- Closes the top of a small drone's battery tunnel, keeps the pack down on its latch, and keeps motor leads off the pack.
- Datum: x = 0 on the centre line, y toward the tail, z up from the ground.
- Seats: four bosses, tops at z 35.1, at (±19, -3) and (±19, 50), with pilots for 1.4 mm screws.
- Pack: 33 mm wide, top at z 34.9. It slides in from the tail face at y 63 to y -9, often held nose up.
- The upper shell's rim crosses at z 37.2, from y 62 to 63.
- Four 0.8 mm leads run along each side at x ±14.8, and must stay above z 37.9.
- Free height: up to z 44.
- Load: about 5 N upward at the tail when the latch is pressed.
- Mass matters to a tenth of a gram. 100,000 a year.

The roof is a light lid that must not bow, or the pack could rise off its latch. I mould it in ABS as a 1.0 mm plate, 35.5 x 67 mm, with an ear at each boss. It leaves 0.2 mm above the pack.

Fifteen holes of 7.2 mm take out about 0.6 g. Two 1 mm ribs run lengthwise on the lands between them. A 2 mm rib crosses between the rear screws. The latch's push arrives 8 mm behind it, where the flat underside ends, and the rib shares it with the shell's rim.

A pack held nose up would catch a square edge at the tail. So the last 4.9 mm is a ramp whose underside rises by 1.05 mm. Its top ends 0.05 mm under the shell's rim, which holds it down without another screw.

Four combs stand on the lands between holes. Each slot is 1.8 mm wide, for two leads side by side, with its floor at z 37.9. Plate, ribs and slots all draw vertically.

The part in build123d (millimetres):

```python
"""Bay roof."""

import math
from build123d import *

WALL = 1.0
DRAFT = 1.0
RIB_DRAFT = 0.6
PLAY = 0.1
CLEAR = 1.6
SPLIT = 37.2  # seam of top shell and lower body
TAIL = 63.0
COMB_SLOT = 1.8
COMB_FLOOR = 37.9
COMB_TOP = 40.1
PACK_HALF = 16.5
PACK_FRONT = -9.0
PACK_Z = 22.4
PACK_H = 11.5
PACK_TOP = PACK_Z + PACK_H
BAY_HALF = PACK_HALF + 0.25
ROOF_Z, ROOF_REAR = PACK_TOP + WALL + 0.2, 58.0
ROOF_SCREWS = [(x, y) for y in (-3, 50) for x in (19.0, -19.0)]
ROOF_COMB_X, ROOF_COMBS = 14.8, (37.5, 4.5)


def tan(degrees):
    return math.tan(math.radians(degrees))


def outline(corners, inset=0.0, z=0.0):
    """A closed wire through corners (x, y) or (x, y, radius), moved inward by inset."""
    spots, turns, edges = [Vector(c[0], c[1], z) for c in corners], [], []
    way = math.copysign(1, sum(a.X * b.Y - b.X * a.Y for a, b in zip(spots, spots[1:] + spots[:1])))
    for k, (p, corner) in enumerate(zip(spots, corners)):
        a, b = (p - spots[k - 1]).normalized(), (spots[(k + 1) % len(spots)] - p).normalized()
        turn = math.atan2(a.cross(b).Z, a.dot(b))
        p = p + Vector(-a.Y - b.Y, a.X + b.X) * (way * inset / (1 + a.dot(b)))
        r = max(corner[2] - inset * way * math.copysign(1, turn), 0.15) if corner[2:] else 0
        run = r * math.tan(abs(turn) / 2)
        turns.append((p - a * run, p + (b - a).normalized() * r * (1 / math.cos(turn / 2) - 1), p + b * run))
    for (start, middle, end), after in zip(turns, turns[1:] + turns[:1]):
        if (end - start).length > 1e-6:
            edges.append(Edge.make_three_point_arc(start, middle, end))
        if (after[0] - end).length > 1e-6:
            edges.append(Edge.make_line(end, after[0]))
    return Wire(edges)


def rect(x0, x1, y0, y1, r=0):
    return [(x, y, r) if r else (x, y) for x, y in ((x0, y0), (x1, y0), (x1, y1), (x0, y1))]


def centred(w, h, r=0, at=(0, 0)):
    return rect(at[0] - w / 2, at[0] + w / 2, at[1] - h / 2, at[1] + h / 2, r)


def prism(corners, z0, z1, draft=DRAFT, inset=0.0, lead=0.0, bevel=0.0):
    """A drafted prism that has its size at z0 and narrows toward z1. It starts lead before z0, and ends in a bevel."""
    way = math.copysign(1, z1 - z0)
    steps = [(z0 - way * lead, 0), *([(z1 - way * bevel, 0), (z1, bevel)] if bevel else [(z1, 0)])]
    return Solid.make_loft([outline(corners, inset + (z - z0) * way * tan(draft) + more, z) for z, more in steps], ruled=True)


def along_x(corners, x0, x1):
    """A prism between x0 and x1, with corners (y, z)."""
    return Plane.YZ * prism(corners, x0, x1, 0)


def comb(foot):
    """A rib across x with a slot, into which four leads are pressed."""
    slot = prism(centred(4, COMB_SLOT), COMB_FLOOR, COMB_TOP + 1, -RIB_DRAFT)
    return prism(centred(1.2, COMB_SLOT + 2.4), COMB_TOP, foot, -RIB_DRAFT) - slot


def both_sides(*solids, about=Plane.YZ):
    return [*solids, *(s.mirror(about) for s in solids)]


def roof_ramp():
    """The underside of the ramp that leads the pack in from the tail's opening, as (y, z)."""
    return [(ROOF_REAR, ROOF_Z), (TAIL - PLAY, SPLIT - 1.05)]


top, middle = ROOF_Z + WALL, (PACK_FRONT + ROOF_REAR) / 2
with BuildPart() as roof:
    with BuildSketch(Plane.XY.offset(ROOF_Z)):
        with Locations((0, middle)):
            RectangleRounded(2 * BAY_HALF + 2, ROOF_REAR - PACK_FRONT, 1.2)
        with Locations((0, middle - 3.5)):
            with GridLocations(10, 11, 3, 5):
                Circle(3.6, mode=Mode.SUBTRACT)
        with Locations(*[(x - math.copysign(1.5, x), y) for x, y in ROOF_SCREWS]):
            SlotOverall(7, 4)
        with Locations(*ROOF_SCREWS):
            Circle(CLEAR / 2, mode=Mode.SUBTRACT)
    extrude(amount=WALL)
    # the ramp ends under the top shell's rim, which holds it down
    add(along_x([*roof_ramp(), (TAIL - PLAY, SPLIT - 0.05), (TAIL - 1.7, SPLIT - 0.05), (ROOF_REAR, top)], -PACK_HALF, PACK_HALF))
    add([prism(centred(WALL, ROOF_REAR - PACK_FRONT - 1, at=(x, middle)), top, top + 1) for x in (-5, 5)])
    add(prism(centred(2 * PACK_HALF, WALL, at=(0, ROOF_SCREWS[-1][1])), top, top + 2))
    add(both_sides(*(Pos(ROOF_COMB_X, y) * Rot(0, 0, 90) * comb(top) for y in ROOF_COMBS)))

result = roof.part
```
